- Needed: 4 a year, two per machine, left and right.
- The part joins the pelvis beam of a walking exoskeleton to the bar at shoulder height, which carries the shoulder straps and the hoist's eyes.
- Both beams are 25 mm thick, with their rear faces in one plane. The part lies on those faces.
- Screw points, from the machine's centreline and the hip axis height: (172, 38) and (164.1, 99.5) on the pelvis beam, (120, 445) on the shoulder bar. All are M8 threads.
- Loads: 270 N along it when the machine hangs from the hoist. When a hip drive peaks at 200 Nm, the shoulders hold the frame, which puts 225 N fore and aft on each part's top screw.
- The top should not move more than about 1 mm under that push.
- Used indoors, beside a wearer's back.

Stiffness decides the section, since the loads are small. The 225 N acts 348 mm above the upper pelvis screw. A 40 × 25 mm aluminium bar bends 225 × 348³ / (3 × 69,000 × 52,083) = 0.9 mm there. A 12 mm thick bar would move about 8 mm. Stress at the 9 mm hole is 78,300 / 3,229 = 24 N/mm².

The three screw points lie on one straight line, so the part can be plain flat bar, sawn to 450 mm and set leaning. It needs no bend and no milled outline, and the same piece serves left and right. The holes lie at 0, 62 and 410.3 mm along the bar, with 15.5 mm of metal beyond each end hole. They are plain 9 mm clearance holes drilled in a jig, as the threads are in the neighbours.

CAD program (build123d, mm):

```python
"""Upright, laid flat along x: the origin is its lowest screw hole, at (172, 38) on the machine, and z = 0 is the middle of its thickness."""

from build123d import *

CLEARANCE = {3: 3.4, 4: 4.5, 5: 5.5, 6: 6.6, 8: 9.0}
FRAME_T = 25
TOP_BAR_Z = 445
UPRIGHT_W, UPRIGHT_FOOT, UPRIGHT_HEAD, UPRIGHT_BOLT = 40, (172, 38), (120, TOP_BAR_Z), 62
UPRIGHT_RUN = Vector(UPRIGHT_HEAD) - Vector(UPRIGHT_FOOT)
UPRIGHT_HOLES = (0, UPRIGHT_BOLT, UPRIGHT_RUN.length)

with BuildPart() as bar:
    with Locations((UPRIGHT_RUN.length / 2, 0)):
        Box(UPRIGHT_RUN.length + UPRIGHT_W, UPRIGHT_W, FRAME_T)
    with Locations(*[(x, 0) for x in UPRIGHT_HOLES]):
        Hole(CLEARANCE[8] / 2)

result = bar.part
```
